- Closes the underside of a ceiling-hung camera pod, the side that patients see; 200 a year.
- Datum: seam with the upper shell (z = 0), at the pod's middle; y toward the patient.
- Seam: half width 299.5 mm at y = 97, narrowing toward the back by 15° a side.
- Front: a metal frame begins at y = 97.3. Its spigot reaches into the shell to y = 93, and down to z = −41.7.
- Rear: tucks under a cover whose lip ends at y = −46. The cover's inside lies at z = −46 there and rises by 8° toward the back; its wings lie 0.3 mm outside the flanks, as far as y = 48.
- Fixing: six hexagon spacers, 7 mm across flats, end at z = −33 at (±110, 76), (±185, −38) and (±60, −38). Each has a 7 mm long M4 stud pointing down.
- Inside: an optical bench reaches z = −38 over x = ±252, y = −28 to 68, and must not be touched. A soft foam skirt along its rear edge, y = −32 to −28, hangs to z = −41.
- Outside limit: z = −60.
- Loads: handling and light knocks. Flame-retardant; room at 18 to 26 °C.
- No hardened tooling.

A smooth outside with fixing points inside suits moulding. A thermoformed skin would need its bosses glued on. At 200 a year an aluminium tool is enough. PC-ABS V0 gives toughness and flame resistance.

The wall is 3 mm and the outside lies at z = −45, so the floor's inner face is at −42. The floor has no ribs, and so lies 4 mm clear of the bench; only under the bench's ends, past x = ±246, do the bevels narrow this to 1.8 mm, close to the stiff side walls.

That room is needed when a hand presses the floor. Between the front and rear bosses the floor spans 114 mm; a strip as wide as that (256 mm⁴, 2400 MPa) bends by 1.5 mm under 30 N, and takes about 80 N before it touches the bench. Ribs across the width, even if only 2.5 mm high, would leave 1.5 mm and touch at 30 N; they would lie across this span and hardly stiffen it.

Six bosses, 11 mm across, rise 9 mm to the spacers. Their 5.6 mm holes take M4 heat-set inserts, which hold the spacers' studs better than threads cut in plastic. The floor keeps 2.5 mm under each hole. The inserts need the bosses' 2.7 mm walls, which are nine tenths of the floor's thickness and can leave sink marks outside; these are filled and sanded before painting.

Sides have 2.5° of draft, and the flanks are bevelled by 30°. Both ends lean with the same draft. The back edge runs from y = −52 at the seam to −50 at the floor, 4 mm under the cover's lip. The front edge runs from y = 97 to 95, so its joint with the frame opens from 0.3 mm at the seam to 2.3 mm at the floor, with the frame's spigot behind it. The sprue is in the middle, sanded flush before painting.

The model, in CadQuery:

```python
"""Lower shell."""

from math import cos, radians, tan
import cadquery as cq


def tand(angle):
    return tan(radians(angle))


def pairs(*spots):
    return [(side * x, y) for x, y in spots for side in SIDES]


SIDES = (1, -1)
POD_DEPTH, SHELL_H, WALL, DRAFT = 200, 90, 3, 2.5
FRONT_HALF, FLAT_HALF, FLARE, BEVEL, BEVEL_R = 299.5, 249, 15, 30, (12, 8)
SHELL_FRONT = 97
LOWER_BACK = -52
SHELL_SCREWS, SHELL_PILLAR, SHELL_BOSS = pairs((110, 76), (185, -38), (60, -38)), 70, 11
INSERT_HOLE = 5.6
ROOT_R = 0.8
SHEET = 2
DECK_TOP = 39
DECK_UNDER = DECK_TOP - SHEET


def flank(y):
    """Half width of the shells at their seam."""
    return FRONT_HALF - (SHELL_FRONT - y) * tand(FLARE)


def shell_body(back, inset=0):
    """Half of the pod's skin, or with an inset the room under it, which runs past both ends."""
    top, less = SHELL_H / 2 - inset, inset / cos(radians(FLARE))
    ends = (back - inset / 2, SHELL_FRONT + inset / 2)
    outline = [(flank(y) - less, y) for y in ends] + [(less - flank(y), y) for y in ends[::-1]]

    # the two bevels are the slopes of a gable that meet far above the flat top
    ridge = SHELL_H / 2 + FLAT_HALF * tand(BEVEL) - inset / cos(radians(BEVEL))
    eaves = 2 * FLAT_HALF
    foot = ridge - eaves * tand(BEVEL)
    gable = (
        cq.Workplane("XZ")
        .polyline([(-eaves, foot), (eaves, foot), (0, ridge)])
        .close()
        .extrude(POD_DEPTH, both=True)
    )

    body = cq.Workplane("XY").polyline(outline).close().extrude(top, taper=DRAFT).intersect(gable)
    body = body.edges("|Y").fillet(BEVEL_R[0] - inset)
    return (
        body.edges("not |Y")
        .filter(lambda e: e.Length() > POD_DEPTH / 2 and abs(e.Center().x) > FLAT_HALF / 2 and e.Center().z > 1)
        .fillet(BEVEL_R[1] - inset)
    )


SHELL_BOSS_Z = DECK_UNDER - SHELL_PILLAR

floor = WALL - SHELL_H / 2  # without ribs, which would touch the optical bench when a hand presses the floor
shell = shell_body(LOWER_BACK).cut(shell_body(LOWER_BACK, WALL)).rotate((0, 0, 0), (0, 1, 0), 180)

bosses = (
    cq.Workplane("XY", origin=(0, 0, floor))
    .pushPoints(SHELL_SCREWS)
    .circle(SHELL_BOSS / 2)
    .extrude(SHELL_BOSS_Z - floor, taper=1)
)
shell = shell.union(bosses).edges("%CIRCLE").edges("<Z").fillet(ROOT_R)

holes = (
    cq.Workplane("XY", origin=(0, 0, SHELL_BOSS_Z))
    .pushPoints(SHELL_SCREWS)
    .circle(INSERT_HOLE / 2)
    .extrude(-9.5)
)
result = shell.cut(holes)
```
